Under each 300 mm suction cup of a glass lifter, something has to carry an upright pane by grip alone. It is bonded into a recess in the cup's rim, 270.2 mm across outside and 248 mm inside, and 2 mm deep. The cup's soft sealing lip reaches 14 mm beyond the recess floor and should give by about 5 mm before the glass is borne. Vacuum then presses the cup on with about 4.1 kN, and the pane drags sideways with 1 kN. The glass is dry, and the vacuum must reach both sides of the piece. Make 1,200 a year.

Grip on glass without marks calls for rubber, and I use NBR, compression moulded as one ring of 270 mm outside and 248 mm inside diameter. It is 9 mm high in all, so the glass meets it once the 14 mm lip has given by 5.

The base is 6 mm thick. Below it stand two ribs, 3 mm high and 4 mm wide at the root, tapered to 3 mm so that they leave the mould. Their tips bear on about 4,700 mm², so 4.1 kN presses them on with at most 0.9 MPa. The sideways 1 kN needs a friction of only 0.24.

Six grooves, 4 mm wide, cut across both ribs. Without them the ribs would seal, and the space between ring and lip would be shut off from the vacuum.

The model, in CadQuery:

```python
"""Friction ring. Meets the glass once the lip has given way, and carries an upright pane by friction."""

import cadquery as cq

RING_D = 270
RING_W = 11
RING_T = 6
RING_RIB_W = 4
RING_RIB_H = 3
AIR_GROOVES = 6
AIR_GROOVE_W = 4


def half_section(points):
    """The half section of a round piece, from (diameter, z) points."""
    return cq.Workplane("XZ").polyline([(d / 2, z) for d, z in points]).close()


outside = RING_D

bore, tip = outside - 2 * RING_W, -RING_T - RING_RIB_H
ribs = [point for d in (outside, bore + 2 * RING_RIB_W) for point in ((d, -RING_T), (d - 1, tip), (d - 2 * RING_RIB_W + 1, tip), (d - 2 * RING_RIB_W, -RING_T))]
part = half_section([(outside, 0), *ribs, (bore, 0)]).revolve(360, (0, 0, 0), (0, 1, 0))

air_grooves = (
    cq.Workplane("XY", origin=(0, 0, tip))
    .polarArray((outside - RING_W) / 2, 0, 360, AIR_GROOVES)
    .rect(2 * RING_W, AIR_GROOVE_W)
    .extrude(RING_RIB_H)
)

result = part.cut(air_grooves)
```
